A 30 x 42 x 7 mm bearing carries the turning table of a pneumatic unit and stands on a shoulder 3 mm below the housing's top face, inside a 45 mm bore. This part must centre its outer ring in that bore and hold it down against 137 N of pull, 380 N of radial load and 4 N m of tilt. The housing has M4 threads on a 51.5 mm circle at 60, 120, 240 and 300°, for screws with low heads, 7 mm across and 2.8 high. The inner ring is 34 mm across and turns; so does the table, 60 mm across, whose underside runs 7 mm above the housing. Users need a fixed zero mark they can see beside the table at 0°. Production is 30,000 a year.

Only 3 mm of the bearing lies inside the housing, so I let this ring hold nearly its whole width. It is turned from 6061-T6 tube. The 44.99 mm pilot and the 42 mm bearing seat are cut in one chucking, so they run true to each other.

The pilot reaches 2.9 mm down and stops 0.3 above the shoulder. A 2 mm lip with a 39 mm opening presses on the outer ring and clears the inner one. The underside then stands 0.2 mm off the housing, so the screws always clamp the bearing.

The top lies 6 mm above the housing, which leaves 1 mm under the table. Counterbores 3 mm deep sink the low heads. At 61 mm outside diameter they keep 1 mm of wall on either side, and the rim shows past the table. A notch in the rim is the zero mark.

The model, in build123d:

```python
"""Retainer. The underside lies on z = 0 and the pilot below it. It holds the bearing's outer ring over nearly its whole width."""

import math
from build123d import *

HEIGHT = 37
LEAD_IN = 0.3
LARGE_D = 42
LARGE_W = 7
LARGE_Y = 34
LARGE_RELIEF_D = 39
RELIEF = 0.3
RETAINER_D, RETAINER_H = 61, 6
RETAINER_GAP = 0.2  # it stands off the body, so that it always clamps the outer ring
RETAINER_Y, RETAINER_T = HEIGHT + RETAINER_GAP, RETAINER_H - RETAINER_GAP
RETAINER_SEAT_L = LARGE_Y + LARGE_W - RETAINER_Y
PILOT_D = 44.99
PILOT_L = RETAINER_Y - LARGE_Y - RELIEF
TICK_W = 0.8
RETAINER_M, RETAINER_PCD, RETAINER_ANGLES = 4, 51.5, (60, 120, 240, 300)
RETAINER_GRIP = 2.8
CLEARANCE = {3: 3.4, 4: 4.5}
CAP_SEAT_D = 7.5


def on_circle(pcd, angles):
    return [(pcd / 2 * math.cos(math.radians(a)), pcd / 2 * math.sin(math.radians(a))) for a in angles]


RETAINER_HOLES = on_circle(RETAINER_PCD, RETAINER_ANGLES)


def half_section(*points, plane=Plane.XZ):
    """The face that is revolved, as (radius, height) corners."""
    with BuildSketch(plane) as sketch:
        with BuildLine():
            Polyline(*points, close=True)
        make_face()
    return sketch.sketch


with BuildPart() as retainer:
    revolve(half_section(
        (LARGE_D / 2, -PILOT_L), (PILOT_D / 2, -PILOT_L), (PILOT_D / 2, 0), (RETAINER_D / 2, 0), (RETAINER_D / 2, RETAINER_T),
        (LARGE_RELIEF_D / 2, RETAINER_T), (LARGE_RELIEF_D / 2, RETAINER_SEAT_L), (LARGE_D / 2, RETAINER_SEAT_L)), Axis.Z)
    chamfer(retainer.edges().filter_by(GeomType.CIRCLE).group_by(Axis.Z)[0], LEAD_IN)
    with Locations((0, 0, RETAINER_T)), Locations(RETAINER_HOLES):
        CounterBoreHole(CLEARANCE[RETAINER_M] / 2, CAP_SEAT_D / 2, RETAINER_T - RETAINER_GRIP)
    # The zero tick
    with BuildSketch(), Locations((RETAINER_D / 2, 0)):
        RegularPolygon(TICK_W / 2, 4)
    extrude(amount=RETAINER_T, mode=Mode.SUBTRACT)

result = retainer.part
```
